Pine boards up to 1500 mm long stand in front of a substation's outer steel skin, held only at their ends, and would bow as sun and rain work on them. A rail is wanted that steadies seven of them 614 mm above the field's lower edge, while each board still runs past in one length. The boards are 88 x 12 mm at 113 mm pitch, with their backs 8.5 mm off the skin; their weight rests on another rail. Everything is assembled on the bench and fixed from the front through the 25 mm gaps between boards. Three fields a house need it, or 900 a year.

Boards that pass through unbroken need an opening above and below, so this rail is a shallow hat: two flanges on the skin, two slopes at 45°, and a front face 27 mm high that bridges the boards. The slots bite 2 mm into each of its edges, so it is 23 mm high in front of a board.

Each slope has seven slots, 92 mm wide. They end 13 mm behind the face, so a 12 mm board can't touch the skin or lean out. No fastener pierces the wood, which is free to swell along its length.

Across the grain it needs room too. With only 1 mm to spare in width and 0.2 mm in thickness, the boards would jam: powder coat takes some 0.15 mm of each, and pine that gains eight points of moisture grows by about 2.1 mm and 0.3 mm. These slots spare 4 mm and 1 mm, so a swollen board still has 1.75 mm and 0.55 mm. The rails at the boards' ends must give the same room, and I ask their designer for slots 92 mm wide that end 13 mm behind the face.

Two 4.1 mm rivet holes sit in the lower flange, 282.5 mm either side of the middle. Both fall in gaps between boards, so they can be reached with the boards in place.

The rail is 796 mm long, which leaves 13 mm of whole metal outside the last slots. I fold it from 1.5 mm DC01 and powder-coat it. The slots are laser-cut in the flat blank, and 900 a year wouldn't repay a press tool.

The model, in CadQuery:

```python
"""Narrow middle rail. The skin is y = 0 and the front lies toward -y; z = 0 is the rail's middle, 614 above the field's lower edge."""

import math

import cadquery as cq

THIN = 1.5
RIVET_HOLE = 4.1
WIDE_OPENING = 1060
END_OPENING = 865
SLAT_W = 88
SLAT_T = 12
SLAT_PLAY = (4, 1)  # in width and thickness, for powder coat and wet wood
SLAT_PITCH = 113
SLAT_COUNT = {WIDE_OPENING: 8, END_OPENING: 7}
RAIL_H = 22
RAIL_FACE = 27
RAIL_MARGIN = 15
MIDDLE_RIVET = 31


def row(count, pitch, middle=0):
    return [middle + (k - (count - 1) / 2) * pitch for k in range(count)]


RAIL_SLOPE = RAIL_H - THIN


def rail_length(count):
    return (count - 1) * SLAT_PITCH + SLAT_W + 2 * RAIL_MARGIN


def rail_rivets(count):
    return row(2, (count - 2) * SLAT_PITCH if count > 1 else SLAT_W + RAIL_MARGIN + 1)


def slat_slot(edge):
    """A slot from 2 mm inside the face's edge down the slope, cut square to the sheet."""
    down = THIN + SLAT_T + SLAT_PLAY[1]
    corners = [(-1, -2), (-1, down + 2), (down - 2, down + 2), (down + 2, down - 2), (down + 2, -2)]
    return (
        cq.Workplane("YZ")
        .polyline([(y - RAIL_H, edge + z) for y, z in corners])
        .close()
        .extrude((SLAT_W + SLAT_PLAY[0]) / 2, both=True)
    )


NARROW_SLATS = SLAT_COUNT[END_OPENING]

edge = RAIL_FACE / 2
half = [(-THIN, edge + MIDDLE_RIVET + 9), (-THIN, edge + RAIL_SLOPE), (-RAIL_H, edge)]
# the other face of the sheet, with its corners on the mitres of the 45 degree bends
mitre = THIN * math.tan(math.radians(22.5))
back = [(0, edge + MIDDLE_RIVET + 9), (0, edge + RAIL_SLOPE - mitre), (THIN - RAIL_H, edge - mitre)]
section = half + [(y, -z) for y, z in half[::-1]] + [(y, -z) for y, z in back] + back[::-1]

rail = cq.Workplane("YZ").polyline(section).close().extrude(rail_length(NARROW_SLATS) / 2, both=True)

# inside of the bends, then outside
rail = (
    rail.edges("|X")
    .filter(lambda e: abs(e.Center().z) < edge + MIDDLE_RIVET and -RAIL_H + 0.1 < e.Center().y < -0.1)
    .fillet(THIN)
)
rail = (
    rail.edges("|X")
    .edges(">Y or <Y")
    .filter(lambda e: abs(e.Center().z) < edge + MIDDLE_RIVET)
    .fillet(2 * THIN)
)

slot = slat_slot(edge)
for u in row(NARROW_SLATS, SLAT_PITCH):
    rail = rail.cut(slot.translate((u, 0, 0))).cut(slot.mirror("XY").translate((u, 0, 0)))

rivets = (
    cq.Workplane("XZ")
    .pushPoints([(u, -edge - MIDDLE_RIVET) for u in rail_rivets(NARROW_SLATS)])
    .circle(RIVET_HOLE / 2)
    .extrude(THIN)
)

result = rail.cut(rivets)
```
